The drawn steel can of a small wiper motor is too thin to carry its magnets' flux alone. This part adds iron behind the magnets.

- Can: 57.0 mm bore, straight to 54 mm from its mouth. A spigot fills the first 7 mm.
- Magnets: two ferrite arcs of 130°, 40 mm long, from 12 to 52 mm deep. Their inner radius is fixed at 22.9 mm. Their backs are ground to suit this part, but they must stay at least 4 mm thick.
- Flux: 0.33 mWb passes each way round, and the can offers 155 mm² of iron. The field must stay under 1.7 T.
- The part passes the armature's reaction, 0.52 N m, from the magnets to the can.
- −20 to 80 °C, dry inside.
- 200,000 a year.

At 1.7 T the flux needs about 195 mm² of iron, so the ring must add at least 40 mm². Length is free iron: from 8 to 54 mm it covers the magnets and stops 1 mm short of the spigot. Over those 46 mm, 1.2 mm of thickness gives 55 mm² and brings the field to 1.6 T. The magnets keep 4.3 mm.

A closed tube would need drawing or welding. Instead a strip of galvanised DX51D is blanked and wrapped round a mandrel, leaving an open seam of about 1 mm. The seam belongs behind the middle of a magnet, where the flux parts to either side and almost none has to cross.

The outside is 56.9 mm, which leaves a 0.05 mm glue line in the can; the magnets are glued inside. The glue carries 0.52 N m / 28.5 mm, or 18 N, over some 8,000 mm², so the ring needs no key or tab.

CAD program (FreeCAD, mm):

```python
"""Flux ring. Lines the can behind the magnets.

z runs along the can's axis, into the can, whose mouth is at z = 68.
"""

import FreeCAD as App
import Part
from FreeCAD import Vector

CAN_R = 31
CAN_T = 2.5
GLUE_LINE = 0.05
FLUX_R, FLUX_T, FLUX_Z, FLUX_ARC = CAN_R - CAN_T - GLUE_LINE, 1.2, (76, 122), 358  # from near the spigot to the can's corner

base = Vector(0, 0, FLUX_Z[0])
axis = Vector(0, 0, 1)
height = FLUX_Z[1] - FLUX_Z[0]

liner = Part.makeCylinder(FLUX_R, height, base, axis, FLUX_ARC).cut(
    Part.makeCylinder(FLUX_R - FLUX_T, height, base, axis)
)

result = liner
Part.show(result)
```
